Design the mouthpiece of a fire nozzle that passes 40 L/s at 8 bar and sees up to 12. Distances run forward from the front face of the nozzle body. The body has an inside thread M72 × 1.5, a flat gasket on its face that seats at 1.6 mm, and at −22 a baffle holder, 70 mm across, that the mouthpiece must clamp by its outer ring, outside 62 mm. The baffle's cone widens from 44 mm diameter at 113.3 to 72 mm at 119, and the gap to it should be about 1,040 mm². A pattern sleeve of 84.4 mm bore, starting at 18, slides 30 mm forward over the mouthpiece. It brings a guide ring of 83.9 mm bore, at 21 to 30.7. A second guide ring, 9.7 × 2.5 mm, and a 78 × 3.5 mm O-ring need places near the front. Dirty water; 60 a year.

Everything here is round, so I turn it from thick 6061 tube. The sleeve's ring slides on it, so it is turned smooth.

The bore is 62 mm, and the rear end face presses the baffle holder home as the M72 thread is tightened. The mouth ends at 115 and opens from 62 to 76 mm in two slopes. Its outer corner stands 4.5 mm from the rim of the cone, and that ring measures about 1,040 mm². Water leaves it roughly 60 degrees off the axis, for the sleeve to break up or gather.

The outside is 83.8 mm, 0.1 under the sleeve's ring. The second guide ring has its groove close to the mouth, so the sleeve is held at two places far apart and metal never slides on metal. The O-ring sits behind it, clear of the sleeve's ring even at full stroke.

The thinnest wall along the bore is 3.9 mm, in the relief between thread and shoulder. At 12 bar the water stretches it round the bore with 1.2 × 62 / (2 × 3.9), or about 9.5 MPa, which is little for 6061. It does not pull it lengthwise: the baffle's thrust goes through its holder into the rear end face and the thread, behind the relief. Only at the mouth is the metal thinner, 3.3 mm in the lip ahead of the second guide ring's groove, and that lip has only the ring to hold.

The model, in CadQuery:

```python
"""Nozzle tip. z = 0 is its rear end face, 22 mm behind the front face of the nozzle body, and z points forward.
The places whose names end in _S are counted along the barrel, where that front face lies at 470."""

import math
import cadquery as cq

SEATED = 1.6
NOZZLE_S = (278, 470)
TIP_S = (448, 585)
TIP_D = 84
TIP_M = 72
SLIDE_D, GUIDE_W, GUIDE_T, GUIDE_S = (TIP_D - 0.2, TIP_D + 0.4), 9.7, 2.5, (491, 572)  # tip and sleeve touch only through two PTFE rings
GUIDE_ROOTS = (SLIDE_D[0] + 2 * GUIDE_T + 0.1, SLIDE_D[1] - 2 * GUIDE_T - 0.1)


def groove(d, root, start, width):
    """Points of a section for a square groove; a negative width runs toward -z."""
    return (d, start), (root, start), (root, start + width), (d, start + width)


def thread_end(d, pitch, shoulder, end):
    """Points of a section from a shoulder to the end of an outside thread, with its relief."""
    way, root, relief = math.copysign(1, end - shoulder), round(d - 1.5 * pitch, 1), math.ceil(2 * pitch)
    chamfer = round(0.7 * pitch, 1)
    return ((root, shoulder), (root, shoulder + way * relief), (d, shoulder + way * relief),
            (d, end - way * chamfer), (d - 2 * chamfer, end))


TIP_RING_S = 548

(start, end), shoulder, d = TIP_S, NOZZLE_S[1] + SEATED, SLIDE_D[0]

# half section through (diameter, place along the barrel)
points = [
    (62, start),
    *thread_end(TIP_M, 1.5, shoulder, start)[::-1],
    (d - 2 * 0.5, shoulder), (d, shoulder + 0.5),
    *groove(d, 78.4, TIP_RING_S - 2.4, 4.8),
    *groove(d, GUIDE_ROOTS[1], GUIDE_S[1], GUIDE_W),
    (d, end - 1), (d - 2 * 1, end),
    (76, end), (66, end - 3), (62, end - 7),
]

result = (
    cq.Workplane("XZ")
    .polyline([(diameter / 2, s - start) for diameter, s in points])
    .close()
    .revolve(360, (0, 0), (0, 1))
)
```
